A survey drone's batteries are changed through an opening in the top of its fuselage, and this lid closes it flush against rain; 150 are needed a year. With y aft from the nose and z up from the floor, the opening's side edges run from y 134, z 272 to y 500, z 335, its front edge rises forward at 45° and its rear edge is upright, all with 14 mm corners; the body's half width, widest line and crown are 67, 244 and 317 at y 115, then 95, 247 and 352 at y 210, 115, 252 and 377 at y 330, and 123, 258 and 387 at y 470. Around the opening, foam tape 7 mm wide and 1.7 mm thick lies on a lip 2.7 mm under the outer surface, M4 threads wait at x 0, y 220 and x ±54, y 482, and two stiffening bows and a front tongue, which reaches under the opening's front lip, will be bonded underneath. Two flat blanking plugs will be bonded into 5 mm holes at x ±71, y 328.

The lid has to continue the body's surface, press evenly on soft tape and come off often. I form it from polycarbonate in a female tool, so the outside takes the tool's shape, then trim the edge and drill it in a jig.

The whole lid lies above the body's widest line. It therefore draws out of the tool without an undercut. On the aircraft the tongue hooks under the lip and holds the front edge down on the tape, so the lid is tipped up at the rear and drawn aft before it lifts off.

The wall is 1.5 mm. Over a lip 2.7 mm down, that leaves 1.2 mm for tape 1.7 mm thick, a squeeze of 0.5 mm or 29%. That is the wall after forming: at y 330 the arch is 1.29 times as long as its chord, so the sheet thins by over a fifth and has to start at 2 mm. It won't thin evenly, and each 0.1 mm of wall at the rim changes the squeeze by as much. In a female tool the side rims touch first and stay thickest: still 2 mm thick, they would leave 0.7 mm and squeeze the tape by 1 mm or 59%. So the rims of the first lids must be measured; where they are over 1.5 mm, the band over the tape must be milled down to that from inside, and where they are under it, the sheet must start thicker. The edge stands back 0.6 mm from the opening all round, so the lid doesn't bind.

Three 4.5 mm holes take the M4 screws with a little play. Two 5 mm holes in the shoulders are for blanking plugs. The sheet itself carries no ribs, as the bows underneath keep its sides from spreading.

The model, in CadQuery:

```python
"""Top hatch, in its own frame: the origin is at x 0, y 134, z 272 of the aircraft, and y runs aft along the side edges, which rise at 9.8 degrees."""

import math
import cadquery as cq

SHELL = 1.5
SEAM = 0.6
DRAFT = 1.5
CLEAR = {2: 2.2, 2.2: 2.5, 3: 3.4, 4: 4.5, 5: 5.5, 6: 6.6}
NOSE_Z, SHAFT_Z, TAIL_END = 243, 249, 1640
FUSELAGE = (
    (0, 9, 234, NOSE_Z, 252, 2, 2),
    (15, 20, 227, NOSE_Z, 262, 2, 2),
    (50, 40, 214, NOSE_Z, 285, 2, 2.1),
    (115, 67, 194, 244, 317, 2.1, 2.3),
    (210, 95, 176, 247, 352, 2.2, 2.6),
    (330, 115, 164, 252, 377, 2.3, 2.9),
    (470, 123, 161, 258, 387, 2.4, 3),
    (620, 120, 163, 263, 382, 2.4, 3),
    (760, 106, 170, 265, 369, 2.3, 2.8),
    (900, 82, 185, 264, 348, 2.2, 2.5),
    (1040, 58, 202, 261, 326, 2.1, 2.2),
    (1180, 45, 210, 256, 307, 2, 2),
    (1340, 39, 212, 252, 295, 2, 2),
    (1500, 37, 212, 250, 288, 2, 2),
    (1600, 36, 213, SHAFT_Z, 285, 2, 2),
    (TAIL_END, 36, 213, SHAFT_Z, 285, 2, 2),
)
HATCH = ((134, 272), (500, 335), (500, 430), (60, 430), (60, 346))  # side view of the opening
HATCH_CORNER = 14
BOW_Y = 220
HATCH_SCREWS = ((0, BOW_Y), (54, 482), (-54, 482))
HATCH_PLUG, HATCH_PLUG_SIZE = (71, 328), (8, 0.8, 3, 5)  # head, its height, stud, hole


def between(rows, at):
    """The row at that station, on curves that pass through the given rows and never overshoot them."""
    k = min(max(sum(r[0] <= at for r in rows) - 1, 0), len(rows) - 2)

    def rate(i, c):
        return (rows[i + 1][c] - rows[i][c]) / (rows[i + 1][0] - rows[i][0])

    def slope(i, c):
        if i in (0, len(rows) - 1):
            return rate(min(i, len(rows) - 2), c)
        p, q, a, b = rate(i - 1, c), rate(i, c), rows[i][0] - rows[i - 1][0], rows[i + 1][0] - rows[i][0]
        return 3 * (a + b) / ((a + 2 * b) / p + (2 * a + b) / q) if p * q > 0 else 0

    h = rows[k + 1][0] - rows[k][0]
    t = (at - rows[k][0]) / h
    return [at] + [(1 + 2 * t) * (1 - t) ** 2 * rows[k][c] + t * (1 - t) ** 2 * h * slope(k, c) + t * t * (3 - 2 * t) * rows[k + 1][c] + t * t * (t - 1) * h * slope(k + 1, c) for c in range(1, len(rows[0]))]


def hull_point(rows, y, turn):
    """A point on the port side of a body, from the keel (turn -90) to the crown (turn 90)."""
    _, half, keel, widest, crown, above, below = between(rows, y)
    c, s = math.cos(math.radians(turn)), math.sin(math.radians(turn))
    n, high = (above, crown - widest) if s > 0 else (below, widest - keel)
    r = (abs(c) ** n + abs(s) ** n) ** (-1 / n)
    return cq.Vector(half * r * c, y, widest + r * s * (high - math.tan(math.radians(DRAFT)) * half * r * c))


def hull_section(rows, y, inset):
    points = []
    for turn in range(-90, 91, 15):
        spot = hull_point(rows, y, turn)
        normal = (hull_point(rows, y + 0.01, turn) - spot).cross(hull_point(rows, y, turn + 0.01) - hull_point(rows, y, turn - 0.01)).normalized()
        spot = spot - cq.Vector(normal.x, 0, normal.z) * (inset / (1 - normal.y**2))
        points.append(cq.Vector(0 if abs(turn) == 90 else spot.x, y, spot.z))
    lean, step = math.tan(math.radians(DRAFT)), points[6].x * math.pi / 12

    def flank(side):
        return cq.Edge.makeSpline(
            [cq.Vector(side * p.x, y, p.z) for p in points],
            tangents=[cq.Vector(side, 0, lean) * step, cq.Vector(-side, 0, lean) * step],
            parameters=[float(i) for i in range(13)],
            scale=False,
        )

    return cq.Wire.assembleEdges([flank(1), flank(-1)])


def hull(rows, inset=0.0):
    """The body through rows, inset under its skin."""
    spans = [(a[0], b[0], max(2, round((b[0] - a[0]) / 80))) for a, b in zip(rows, rows[1:])]
    stations = [first + (last - first) * k / count for first, last, count in spans for k in range(count)] + [rows[-1][0]]
    return cq.Solid.makeLoft([hull_section(rows, y, inset) for y in stations])


def on_top(solid, x, y):
    """Where a line from above meets a solid, with z along the outward normal."""
    line = cq.Edge.makeLine(cq.Vector(x or 0.01, y, 500), cq.Vector(x or 0.01, y, 0))
    hit = max(line.intersect(solid).Vertices(), key=lambda v: v.Z)
    spot = hit.Center()
    normal = min(solid.Faces(), key=lambda f: f.distance(hit)).normalAt(spot)
    normal = normal if normal.z > 0 else normal * -1
    if abs(spot.x) < 0.1:
        spot, normal = cq.Vector(0, spot.y, spot.z), cq.Vector(0, normal.y, normal.z).normalized()
    return cq.Plane(origin=spot, normal=normal)


skin = hull(FUSELAGE)
outline = (
    cq.Workplane("YZ")
    .workplane(offset=-200)
    .polyline(HATCH)
    .close()
    .offset2D(-SEAM)
    .extrude(400)
    .edges("|X")
    .fillet(HATCH_CORNER - SEAM)
)
plug_x, plug_y = HATCH_PLUG
bores = [(x, y, CLEAR[4]) for x, y in HATCH_SCREWS] + [(x, plug_y, HATCH_PLUG_SIZE[3]) for x in (plug_x, -plug_x)]

cover = cq.Workplane(obj=skin).intersect(outline).cut(cq.Workplane(obj=hull(FUSELAGE, SHELL)))
for x, y, d in bores:
    cover = cover.cut(cq.Workplane(on_top(skin, x, y)).cylinder(12, d / 2))

# A lid's own frame: on the straight side seam, with z pointing out of the fuselage.
(y0, z0), (y1, z1) = HATCH[:2]
lid_frame = cq.Location(cq.Vector(0, y0, z0), cq.Vector(1, 0, 0), math.degrees(math.atan2(z1 - z0, y1 - y0)))

result = cq.Workplane(obj=cover.val().moved(lid_frame.inverse))
```
